Each arm of our cargo drone carries a signal lamp beside its motor, shining back along the arm toward the body. The housing has to hold these bought and finished parts: a white lens 53 x 30 x 2 mm, glued in, and a lamp board 42 x 20 x 1.6 mm with two 2.9 mm tapping screws 33 mm apart.

Origin on the rotor's axis at the arm's centre line, x outward, z up. The housing stands on a flat at z = 28, 68 mm wide, with M4 threads at x = -89, y = ±21. Lens and board are centred on z = 45, the board's back at x = -111. Two 1 mm wires come up at x = -78 through a push-in seal for an 8 mm hole. The motor bell, 134 mm across, spins above z = 35 and must stay clear.

It is rained on and hosed. Quantity: 800 a year.

Lens seat, screw bosses and wire way in one closed shell suit a moulding, and PC-ABS stands the knocks and, in a black UV-stabilised grade, the weather. The tool opens upward, and a slide drawn out through the lens opening forms the inside, which is tapered by 0.6 degrees behind the lens for it.

The head is 58 mm wide and runs from x = -130 to -98. The rim for the lens is 2 mm deep at the bottom, where the lens lies flush, and 1.5 mm at the top, where the draft of the head's face leaves the lens 0.5 mm proud. Behind it, two bosses hold the board at x = -111 and have pilot holes for the tapping screws.

The wires arrive at x = -78, beyond the M4 screws, which need free space above them. So only a neck 28 mm wide passes between the screws to x = -70, and stops 3 mm short of the bell. The 8 mm seal hole is in its floor. A foot 3 mm thick spreads beside the neck for the two M4 screws, where a key reaches them from above.

The part in CadQuery (millimetres):

```python
"""Lamp housing."""

import cadquery as cq

CLEARANCE = {3: 3.4, 4: 4.5, 5: 5.5, 6: 6.6, 8: 8.5}
POD_TOP = 28
SEAL_D = 8
LAMP_END, LAMP_HEAD_END, LAMP_NECK_END, LAMP_W, LAMP_NECK_W, LAMP_TOP = -130, -98, -70, 58, 28, 62
LAMP_WALL, LAMP_FOOT, LAMP_SCREWS = 2.5, 3, [(-89, -21), (-89, 21)]
LENS_W, LENS_H, LENS_T, LENS_Z = 53, 30, 2, 45
LAMP_BOARD_X = -111
LAMP_BOARD_HOLE_Y = 16.5
LAMP_LEAD_X = -78


def wedge(place, height, foot, top):
    """A drafted block that stands on the place; foot and top: length and width."""
    return (
        cq.Workplane("XY", origin=place)
        .rect(*foot)
        .workplane(offset=height)
        .rect(*top)
        .loft(ruled=True)
    )


def lamp_body():
    """The head, the narrow neck toward the motor, and the foot for the screws."""
    height = LAMP_TOP - POD_TOP
    body = cq.Workplane("XY")
    for start, end, width, high in (
        (LAMP_END, LAMP_HEAD_END, LAMP_W, height),
        (LAMP_HEAD_END - 2, LAMP_NECK_END, LAMP_NECK_W, height - 1),
    ):
        block = wedge(((start + end) / 2, 0, POD_TOP), high, (end - start, width), (end - start - 1, width - 1))
        body = body.add(block.edges("|X").edges(">Z").fillet(4))
    foot = wedge((LAMP_SCREWS[0][0] - 2, 0, POD_TOP), LAMP_FOOT, (20, LAMP_W - 2), (19.8, LAMP_W - 2.2))
    return body.add(foot).combine()


def lamp_room():
    """The lens seat, the room in the head and the room in the neck, with the posts for the board."""
    back = LAMP_HEAD_END - LAMP_WALL
    room = None
    for size, radius, start, end, taper in (
        ((LENS_W + 0.6, LENS_H + 0.6), 3.3, LAMP_END - 10, LAMP_END + LENS_T, 0),
        ((LENS_W - 2, LENS_H - 2), 2.5, LAMP_END, back, 0.6),
        ((LAMP_NECK_W - 2 * LAMP_WALL, LENS_H - 3), 2, back - 1, LAMP_NECK_END - LAMP_WALL, 0.6),
    ):
        pocket = (
            cq.Workplane("YZ", origin=(start, 0, LENS_Z))
            .placeSketch(cq.Sketch().rect(*size).vertices().fillet(radius))
            .extrude(end - start, taper=taper)
        )
        room = pocket if room is None else room.union(pocket)
    for y in (-LAMP_BOARD_HOLE_Y, LAMP_BOARD_HOLE_Y):
        place, inward = cq.Vector(LAMP_BOARD_X, y, LENS_Z), cq.Vector(1, 0, 0)
        room = room.cut(cq.Workplane(obj=cq.Solid.makeCone(3, 3.4, 20, place, inward)))
        room = room.union(cq.Workplane(obj=cq.Solid.makeCone(1.2, 1.05, 11, place, inward)))
    return room


screw_holes = (
    cq.Workplane("XY", origin=(0, 0, POD_TOP))
    .pushPoints(LAMP_SCREWS)
    .circle(CLEARANCE[4] / 2)
    .extrude(2 * LAMP_FOOT)
)
lead_hole = cq.Workplane("XY", origin=(LAMP_LEAD_X, 0, LENS_Z)).circle(SEAL_D / 2).extrude(-LENS_Z)

housing = lamp_body().cut(lamp_room()).cut(screw_holes).cut(lead_hole)

result = housing
```
